- Stiffens the inside of a plate shear's hollow, triangular blade beam. Six to a machine, 360 a year.
- Datum: the inner corner where the upright main plate's back face meets the deck's top face.
- A sloping back plate closes the triangle. Its underside starts 178 mm up the main plate and meets the deck 389 mm behind it.
- The back plate goes on last; after that nobody can reach inside.
- A weld seam runs along the inner corner, and another where the back plate meets the deck.
- At each end of the beam a rod pushes down with up to 330 kN, 52 mm behind the main plate's middle. Two ribs, 60 mm to either side of the rod, help to resist the twist.

The rod's offset twists the beam with 330 kN × 52 mm = 17 kN m, shared by two ribs. If they took all of it as brackets off the main plate, each would see 8.6 kN m on a root 158 mm high and 20 mm thick, about 103 MPa. So 20 mm S235 plate is enough, and deck and back plate relieve it further.

The outline follows the triangle. It is 178 mm high at the main plate, with its long edge along the back plate's underside. The inner corner is cut off by 20 mm to clear the seam there. The thin tip stops 20 mm short of the other seam and ends blunt, 9 mm high, instead of in a feather edge that would burn away.

The rib is welded to main plate and deck while the beam is open. The back plate then simply lies on its sloping edge. It is a flat profile cut from plate, with no machining.

The part in CadQuery (millimetres):

```python
"""Beam rib.

y runs to the rear and z up, both measured from the machine's origin: the datum, the inner corner, lies at y = 63, z = 1100.
x = 0 is the middle of the rib's thickness.
"""

import math
import cadquery as cq

WELD_SNIPE = 20  # a rib's corner is cut off to clear the seam that it crosses
BEAM_FRONT = 3
BEAM_T = 60
BEAM_BACK = BEAM_FRONT + BEAM_T
DECK_Z, DECK_T, DECK_BACK, SLOPE_TOP, SLOPE_T = 1070, 30, 520, 1300, 20
SLOPE_FOOT = DECK_BACK - 20
BEAM_RIB_T = 20

SLOPE_FALL = (SLOPE_TOP - DECK_Z - DECK_T) / (SLOPE_FOOT - BEAM_BACK)
SLOPE_DEEP = SLOPE_T * math.hypot(1, SLOPE_FALL)  # the back plate's thickness, taken upright

deck, tip = DECK_Z + DECK_T, SLOPE_FOOT - SLOPE_DEEP / SLOPE_FALL - WELD_SNIPE
rib = (
    cq.Workplane("YZ")
    .polyline([
        (BEAM_BACK, deck + WELD_SNIPE),
        (BEAM_BACK + WELD_SNIPE, deck),
        (tip, deck),
        (tip, deck + WELD_SNIPE * SLOPE_FALL),
        (BEAM_BACK, SLOPE_TOP - SLOPE_DEEP),
    ])
    .close()
    .extrude(BEAM_RIB_T / 2, both=True)
)

result = rib
```
